- Connects a refrigerated specimen head, at -40 °C, to the feed cylinder of a microtome at -30 °C, and keeps heat from flowing between them.
- Datum: the cylinder's front face. The cylinder is 40 mm outside, with a 24 mm bore. Inside, a lead screw comes to within 22 mm of that face.
- The head has a flat back and a central spigot, 13.96 mm in diameter and 23 mm long, that points into the cylinder.
- An M5 set screw enters through the cylinder's underside, 7 mm behind the face. It must bear on the head's spigot, so that the head can be removed.
- Load: 50 N across the axis, up to 99 mm ahead of the face. The head must not shift visibly, as any movement shows in the section.
- Meltwater and 70% ethanol reach it.
- 400 a year.

The joint has to be stiff and still conduct badly, which points to phenolic laminate, turned from bar. A 10 mm flange separates head and cylinder. It passes 0.3 x 0.0011 / 0.010 x 10 K = 0.33 W; in stainless steel it would be about 18 W. Sleeve and set screw pass heat of the same order.

A longer flange would insulate better but pull the head's spigot out of the cylinder. With 10 mm, 13 mm of the spigot still lies inside, and the set screw meets it fully.

Behind the flange a sleeve of 23.95 mm fits the cylinder's bore for 14 mm, well short of the lead screw. The 14 mm bore takes the head's spigot. The fits leave 0.05 and 0.04 mm, which the set screw takes up to one side. It passes through a 5.5 mm hole at the middle of the sleeve.

There, without help from the spigot, the sleeve sees 50 x 99 / 910 mm³ = 5.4 MPa at most.

The model, in CadQuery:

```python
"""Insulating ring. z runs back into the cylinder, whose front face is at z = -17, and y points down."""

import cadquery as cq

CYLINDER = 40
CYLINDER_FRONT = -17
CYLINDER_BORE = 24
HEAD_Y = -27
SPIGOT = 14

collar = (
    cq.Workplane("XY", origin=(0, 0, HEAD_Y))
    .circle(CYLINDER / 2)
    .extrude(CYLINDER_FRONT - HEAD_Y)
    .faces("<Z")
    .edges()
    .chamfer(0.5)
    .faces(">Z")
    .workplane()
    .circle((CYLINDER_BORE - 0.05) / 2)
    .extrude(14)
    .faces(">Z")
    .edges()
    .chamfer(0.5)
    .faces(">Z")
    .workplane()
    .hole(SPIGOT)
)

radial_hole = (
    cq.Workplane("XZ", origin=(0, CYLINDER_BORE / 2, CYLINDER_FRONT + 7))
    .circle(5.5 / 2)
    .extrude(10)
)

result = collar.cut(radial_hole)
```
